- Keeps a detergent can in place in the rear bay of a cleaning robot. A caretaker slides the can in from the rear through a door, which then closes behind it.
- Can: 116 mm fore and aft, 316 mm across, 228 mm high, 8.4 kg full. It stands on the bay's steel floor. The centre of its base is the datum.
- The floor has two M5 nuts, 2 mm behind the datum and 174 mm to each side.
- An upright exhaust pipe, 40 mm in diameter, passes through the floor 43 mm ahead of the datum and 195 mm to the left.
- Hard braking is about 3 m/s², so the can pushes forward with some 25 N. Turns push it sideways less.
- Spilt detergent is likely.
- 300 a year.

With 25 N to hold, the guide needs shape more than strength: a low fence on three sides, open to the rear. It is one strip of 2 mm S235, laser-cut, bent into a U and zinc-plated against spills.

The U leaves 1 mm at the front and on each side of the can. It is 40 mm high, enough to hold the foot of the can and low enough to see over. The sides are 80 mm long beside the can's 116 mm, which leaves the rear of the can free to grip.

Each side ends in a foot turned outward, with a 5.5 mm hole over the floor's nut. The feet are only 36 mm long and sit at the rear ends of the sides. A foot along the whole side would run into the exhaust pipe; this one stays 8 mm behind it.

CAD program (OpenSCAD, mm):

```openscad
/* Can guide. The can slides into it through the rear door, which keeps it there.

Drawn where it stands in the robot: the centre of the can's base is at x = 48, y = 0, z = 336. +x is the rear, -y the left, +z up. */

$fn = 96;
eps = 0.5;

SIDES = [-1, 1];  // left, right
CLEAR = 5.5;  // clearance hole for M5, ISO 273
PANEL_T = 2;
FLOOR_Z = 336;
CAN = [116, 316, 228];
CAN_X = 48;
CAN_GUIDE = [80, 40];  // the guide: long, high

t = PANEL_T;
x = CAN_X - CAN[0] / 2 - 1;
half = CAN[1] / 2 + 1;
z = FLOOR_Z + 2 * PANEL_T;
end = x + CAN_GUIDE[0];

// The space between the walls, grown by so much; its corners have the bend's inside radius t.
module bay(grow = 0) {
    offset(r = t + grow)
        translate([x + t, -half + t])
            square([CAN_GUIDE[0], 2 * (half - t)]);
}

// The sheet's section: a wall across the front and one along each side, open to the rear.
module folded() {
    intersection() {
        difference() {
            bay(t);
            bay();
        }
        translate([x - t, -half - t])
            square([end - x + t, 2 * (half + t)]);
    }
}

// A foot's section, bent outward from the wall's lower edge at inside radius t.
module flange(long) {
    square(t);  // runs up into the wall
    translate([2 * t, 0])
        intersection() {
            difference() {
                circle(2 * t);
                circle(t);
            }
            translate([-2 * t, -2 * t])
                square(2 * t);
        }
    translate([2 * t, -2 * t])
        square([long, t]);
}

difference() {
    union() {
        translate([0, 0, z])
            linear_extrude(CAN_GUIDE[1] - 2 * t)
                folded();
        for (side = SIDES)
            mirror([0, 1 - side, 0])
                translate([x + 44, half, z])
                    rotate([90, 0, 90])
                        linear_extrude(end - x - 44)
                            flange(20);
    }
    for (side = SIDES)
        translate([CAN_X + 2, side * (CAN[1] / 2 + 16), FLOOR_Z - eps])
            cylinder(d = CLEAR, h = t + 2 * eps);
}
```
